Two equal side plates, 40 mm apart, carry the turning neck of a robot on top of its mast. Design one that serves on either side. Datum: the neck's turning axis at the underside of a horizontal top plate; y to the rear, z up. The top plate is held from above by M3 screws at y ±12, in the plane 23 mm from the robot's middle. On the mast are M5 threads at (−61.1, −133.9) and (−57.7, −106.1), and 5 mm dowels at (−62.8, −147.8) and (−55.9, −92.2). A servo is bolted to one of the plates by four M2.5 screws at y −62 and −38, z −37 and −25. A cover takes an M3 screw at (0, −11). The torso's front bends past at (−74, −20), (−61, +4) and (−46, +14). A knock of 50 N to the rear, 217 mm above the datum, is shared by both plates. Yearly quantity: 300.

Every interface but one is a hole square to the plate, so a flat plate does the job, laser-cut from 6061-T6. The exception is the top plate, whose M3 screws enter the upper edge. That sets the thickness: 6 mm leaves 1.5 mm beside each thread, which is 9 mm deep.

The plate is a narrow strip along the mast that widens toward the neck and ends in a 58 mm long top edge. Its upper front corner is cut on a slope to clear the bend of the torso's front. At the upper dowel the strip is 25 mm wide. The knock gives 50 N × 309 mm, shared by two plates: 7.7 N m each, about 12 MPa.

The dowels are 56 mm apart and take the moment with about 150 N each; their holes have 0.1 mm of play so that the plate goes on by hand. All cross-holes go straight through and the edge threads lie in mid-thickness, so the same plate serves on the other side. It is moved straight across and not turned over, which would make it face the rear.

The model, in FreeCAD:

```python
"""Neck cheek. y and z count from an origin on the floor under the robot: the brief's datum lies at y 225, z 878. x counts from one face of the plate."""

import math
import FreeCAD as App
import Part
from FreeCAD import Vector

RIGHT = Vector(1, 0, 0)
DOWN = Vector(0, 0, -1)


def grid(across, along, at=(0, 0)):
    """The four corners of a rectangular hole pattern."""
    return [(at[0] + i * across / 2, at[1] + j * along / 2) for j in (-1, 1) for i in (-1, 1)]


CLEAR = {2: 2.4, 2.5: 2.9, 3: 3.4, 4: 4.5, 5: 5.5, 6: 6.6, 2.2: 2.6, 2.9: 3.4, 3.5: 4}  # clearance holes
PITCH = {2: 0.4, 2.5: 0.45, 3: 0.5, 4: 0.7, 5: 0.8, 6: 1, 10: 1.5}
POST_Y = 138
POST_D = 30
POST_FRONT = POST_Y - POST_D / 2
BRIDGE_T = 4
MAST_Z = 296
MAST_LEAN = 7
MAST_W = 40
MAST_D = 20
CHEEK_BOLTS = (446, 474)
CHEEK_DOWELS = (432, 488)
DOWEL = (5, 50)
PAN_Y = 225
NECK_PLATE_Z = 878
CHEEK_T = 6
CHEEK_X = MAST_W / 2 + CHEEK_T / 2
HOUSING_HOLES = grid(2 * CHEEK_X, 24)
MODULE = 1
TEETH = 34
GEAR_Z = 866
SERVO_W = 28.5
SERVO_H = 34
HORN_T = 2
SERVO_SIDE_HOLES = grid(24, 12, (-16, SERVO_H / 2))  # along the case, along its axis
SERVO_SPACER = 6
PAN_SERVO = (MAST_W / 2 - SERVO_SPACER - SERVO_W / 2, PAN_Y - MODULE * TEETH, GEAR_Z - HORN_T - SERVO_H)
POD_SCREW = (PAN_Y, 867)  # y, z


def holes(shape, spots, way, d, depth):
    return shape.cut([Part.makeCylinder(d / 2, depth, Vector(*p), way) for p in spots])


def tapped(shape, spots, way, d, depth):
    """Blind threads, drilled three pitches deeper."""
    shape = holes(shape, spots, way, d, depth)
    return holes(shape, spots, way, d - PITCH[d], depth + 3 * PITCH[d])


def around(points, x, y):
    """A hole pattern set down at a place."""
    return [(x + u, y + v) for u, v in points]


def rounded(points, r):
    """A closed outline with an arc at every corner."""
    arcs = []
    for i, p in enumerate(points):
        a = (points[i - 1] - p).normalize()
        b = (points[(i + 1) % len(points)] - p).normalize()
        half = a.getAngle(b) / 2
        reach = r / math.tan(half)
        middle = p + (a + b).normalize() * (r / math.sin(half) - r)
        arcs.append((p + a * reach, middle, p + b * reach))
    edges = []
    for i, (start, middle, end) in enumerate(arcs):
        edges.append(Part.Arc(start, middle, end).toShape())
        edges.append(Part.LineSegment(end, arcs[(i + 1) % len(arcs)][0]).toShape())
    return Part.Wire(edges)


MAST_UP = Vector(0, math.sin(math.radians(MAST_LEAN)), math.cos(math.radians(MAST_LEAN)))
BRIDGE_KNEE = Vector(0, POST_FRONT - BRIDGE_T / 2, MAST_Z)
MAST = BRIDGE_KNEE + MAST_UP * 4 - MAST_UP.cross(RIGHT) * ((BRIDGE_T + MAST_D) / 2)  # foot of the mast's axis


def on_mast(along):
    p = MAST + MAST_UP * along
    return p.y, p.z


DOWEL_HOLE = DOWEL[0] + 0.1
PAN_SERVO_HOLES = around(SERVO_SIDE_HOLES, *PAN_SERVO[1:])
CHEEK_MAST_HOLES, CHEEK_DOWEL_HOLES = ([on_mast(s) for s in row] for row in (CHEEK_BOLTS, CHEEK_DOWELS))
CHEEK_THREADS, CHEEK_THREAD = [(CHEEK_T / 2, PAN_Y + y, NECK_PLATE_Z) for x, y in HOUSING_HOLES if x > 0], 9

outline = [(154, 723), (171, 721), (181, 790), (186, 816), (203, 846), (244, 860), (244, NECK_PLATE_Z), (186, NECK_PLATE_Z), (157, 858)]
profile = rounded([Vector(0, y, z) for y, z in outline], 3)
p = Part.Face(profile).extrude(RIGHT * CHEEK_T)
for d, spots in ((CLEAR[5], CHEEK_MAST_HOLES), (CLEAR[2.5], PAN_SERVO_HOLES), (DOWEL_HOLE, CHEEK_DOWEL_HOLES), (3, [POD_SCREW])):
    p = holes(p, [(0, y, z) for y, z in spots], RIGHT, d, CHEEK_T)
p = tapped(p, CHEEK_THREADS, DOWN, 3, CHEEK_THREAD)

result = p
Part.show(result)
```
